This part bridges the fixed mast of a server lifter and anchors its two lifting ropes, which pull upward. Positions are from the drive screw's axis: ahead or behind, and to each side.

- Seats on two ledges: M10 screws 20 ahead and 15 behind, 214 to each side.
- Rope studs M10: 93 ahead, 120 to each side. 2.0 kN each, or 4.0 kN on one if the other breaks.
- Buffers below, M10: 150 to each side, up to 4 kN each.
- The 25 mm screw passes through; its steady needs M6 threads 32 to each side. Its 40 mm nut comes to 9.5 below the plate as the buffers are met, and rises further as they squeeze.
- A rope-trip yoke pivots on M5 shoulder screws, 57 ahead, on faces 272 apart. Its 80 mm weight swings through, centred 25 behind, 50 to 75 to the right.
- A limit switch hangs below: M4, 2 and 32 behind, 95 to the right.
- A cover's M5 screws: 9 ahead, 180 to each side.
- The rope trip's switch sits on a 4 mm mount, welded to the plate's rear edge 49 behind, 15 to 45 to the right.
- The mast's fixed uprights reach back to 35 ahead, from 215 to each side outward. The side panels behind them narrow to 229 to each side at 27 behind.
- The carriage passes in front: a 90 wide lug 73 ahead, a beam 115 ahead, ribs 284 apart, roller axles with their ends 282 apart.
- 300 a year.

The ropes pull ahead of the seats, in a space the carriage also uses. So the part is a flat plate with two 32 mm wide fingers reaching forward to the studs. Between them its front edge stays 4 mm behind the lug. The fingers end 6 mm behind the beam and pass 6 mm inside the ribs and 5 mm inside the axles' ends.

I use 15 mm S355 plate, laser-cut. The weakest place is beside the weight's notch, where a strip 56 mm wide remains, or 2,100 mm³. With both buffers loaded and the rope on that side carrying everything, the nearer seat takes 3.1 kN of its pull, and 4.0 × 64 + 3.1 × 136 − 4.0 × 42 = 510 N m bends the strip: 243 MPa, before twisting. That leaves room under 355 MPa.

The thickness also gives the buffers' studs a full thread and leaves room for the pivots' M5 holes in the fingers' edges. The outline's corners are rounded to 8 mm. A 46 mm hole lets the screw through freely, and its nut with 3 mm to spare all round. The switch's mount is welded on first, then the plate is powder-coated, with the ledge seats masked so the screws stay tight.

The model, in FreeCAD:

```python
"""Crossmember. x runs to the rear from 153 ahead of the drive screw's axis, y to the right, z up from the underside."""

import FreeCAD as App
import Part
from FreeCAD import Vector

SIDES = (-1, 1)  # left, right
CLEARANCE = {3: 3.4, 4: 4.5, 5: 5.5, 6: 6.6, 8: 9, 10: 11}  # holes for screws; tapped holes are drawn at the thread's size
THICK = 15  # plate of the crossmember, its ledges and the rope lug
SEAM = 1
MAST_X = 60
OUTER_D = 116
INNER_D = 80
SHEAVE_Y = 70
SHEAVE_PITCH = 100
STEADY_SCREWS = 64
FLOAT_HOLES = (14, 46, 65)  # only the 46 is used here, for the drive screw and its nut
PIVOT_SCREW = (6, 10, 5, 9.5, 10, 4.5)
TIE = (90, 50)
DOUBLER = (8, 50, 160)
BUFFER_Y = 150
LIMIT_AT = (170, 95)
LIMIT_SCREWS = 30
LEDGE_L, LEDGE_Y, LEDGE_SCREWS, FINGER_W, CROSS_X = 62, 203, [(133, 214), (168, 214)], 32, (44, 84, 202)
WEIGHT = (80, 20)
TRIP_T = 5
TRIP_Y = 55
PIVOT_X = 96
NOTCH_X = 140
BRIDGE_SCREW = (144, 180)
MAST_REAR = MAST_X + OUTER_D / 2
SCREW_X = MAST_X + INNER_D / 2 + DOUBLER[0] + TIE[0] / 2
FIXED_Y = SHEAVE_Y + SHEAVE_PITCH / 2


def blind(d, depth):
    """A drilled hole with its point, down from z = 0."""
    bottom = Vector(0, 0, -depth)
    point = Part.makeCone(d / 2, 0, 0.3 * d, bottom, Vector(0, 0, -1))
    return Part.makeCylinder(d / 2, depth, bottom).fuse(point)


def round_upright(shape, radius):
    """Fillet all the edges that run along z."""
    edges = [e for e in shape.Edges if abs(e.tangentAt(e.FirstParameter).z) > 0.99]
    return shape.makeFillet(radius, edges)


(tip, front, rear), side, ledge = CROSS_X, MAST_REAR + SEAM, MAST_REAR + LEDGE_L
inner, outer = FIXED_Y - FINGER_W / 2, FIXED_Y + FINGER_W / 2
half = [(rear, BUFFER_Y + 15), (ledge, LEDGE_Y - 10), (ledge, LEDGE_Y + 23), (side, LEDGE_Y + 23), (side, outer), (tip, outer),
        (tip, inner), (front, inner)]
outline = half + [(x, -y) for x, y in half[::-1]]
profile = Part.makePolygon([Vector(x, y, 0) for x, y in outline + outline[:1]])
cross = round_upright(Part.Face(profile).extrude(Vector(0, 0, THICK)), 8)

notch_w = WEIGHT[1] + TRIP_T + 6
notch_y = TRIP_Y + (WEIGHT[1] - TRIP_T) / 2
notch = Part.makeBox(WEIGHT[0], notch_w, THICK, Vector(NOTCH_X, notch_y - notch_w / 2, 0))
cross = cross.cut(round_upright(notch, 4))

for d, places in ((CLEARANCE[10], LEDGE_SCREWS), (CLEARANCE[10], [(MAST_X, FIXED_Y)]), (10, [(SCREW_X, BUFFER_Y)]),
                  (5, [BRIDGE_SCREW]), (6, [(SCREW_X, STEADY_SCREWS / 2)])):
    for x, y in places:
        for s in SIDES:
            cross = cross.cut(Part.makeCylinder(d / 2, THICK, Vector(x, s * y, 0)))

for s in SIDES:
    limit_hole = Vector(LIMIT_AT[0] + s * LIMIT_SCREWS / 2, LIMIT_AT[1], 0)
    cross = cross.cut(Part.makeCylinder(4 / 2, THICK, limit_hole))
cross = cross.cut(Part.makeCylinder(FLOAT_HOLES[1] / 2, THICK, Vector(SCREW_X, 0, 0)))

for s in SIDES:
    pivot = blind(PIVOT_SCREW[2], 14)
    pivot.Placement = App.Placement(Vector(PIVOT_X, s * outer, THICK / 2), App.Rotation(Vector(1, 0, 0), -90 * s))
    cross = cross.cut(pivot)

result = cross
Part.show(result)
```
